Hardened 3 mm pins carry the gears of a steering servo, and three of their four ends must be held in bosses of glass-filled nylon, 7.7 mm across at the mouth and with at most 3.7 mm of depth. The worst end pushes sideways with 290 N at stall, reversing with the steering, and the pin enters at least 2.4 mm. Next to each boss a greased gear or thrust washer, 4.7 to 5 mm across, runs against the same end, and it must not rub on the plastic. The pins are slipped in by hand, and each servo has three such places, so 30,000 are needed a year.

Held straight in the nylon, the pin would press with 290 / (3 × 2.4) = 40 MPa and work its hole loose as the load reverses. A metal bush spreads that: at 5 mm outside and about 2.9 mm deep it presses on the plastic with 20 MPa, and still leaves nearly 1.4 mm of wall in the boss.

The bush is 3.2 mm long, so it stands 0.3 mm out of a 2.9 mm seat. Its end is then the running face for the gear or washer. Brass suits both jobs, as it runs well against greased steel and needs no treatment.

The bore is reamed to 3.02 mm, close enough to hold the pin upright and free enough to slip it in. The outside is 0.05 mm larger than its seat, a press fit that stays put in the nylon. All edges are chamfered, so the bush starts straight and the pin finds its hole. At 30,000 a year it comes off a bar lathe complete.

CAD program (OpenSCAD, mm):

```openscad
// Pin bush.

$fn = 96;

SMALL_EDGE = 0.2;
BORE_EDGE = 0.15;
PIN_D = 3;
BUSH_D = 5;
BUSH_L = 3.2;
BUSH_BORE_PLAY = 0.02;
eps = 0.01;

// A through bore with both mouths chamfered.
module pin_bore(d, length) {
    r = d / 2;
    mouth_r = r + BORE_EDGE + eps;
    rotate_extrude()
        polygon([
            [0, -eps],
            [mouth_r, -eps],
            [r, BORE_EDGE],
            [r, length - BORE_EDGE],
            [mouth_r, length + eps],
            [0, length + eps]
        ]);
}

module bush() {
    difference() {
        hull() {
            cylinder(h = BUSH_L, r = BUSH_D / 2 - SMALL_EDGE);
            translate([0, 0, SMALL_EDGE])
                cylinder(h = BUSH_L - 2 * SMALL_EDGE, r = BUSH_D / 2);
        }
        pin_bore(PIN_D + BUSH_BORE_PLAY, BUSH_L);
    }
}

bush();
```
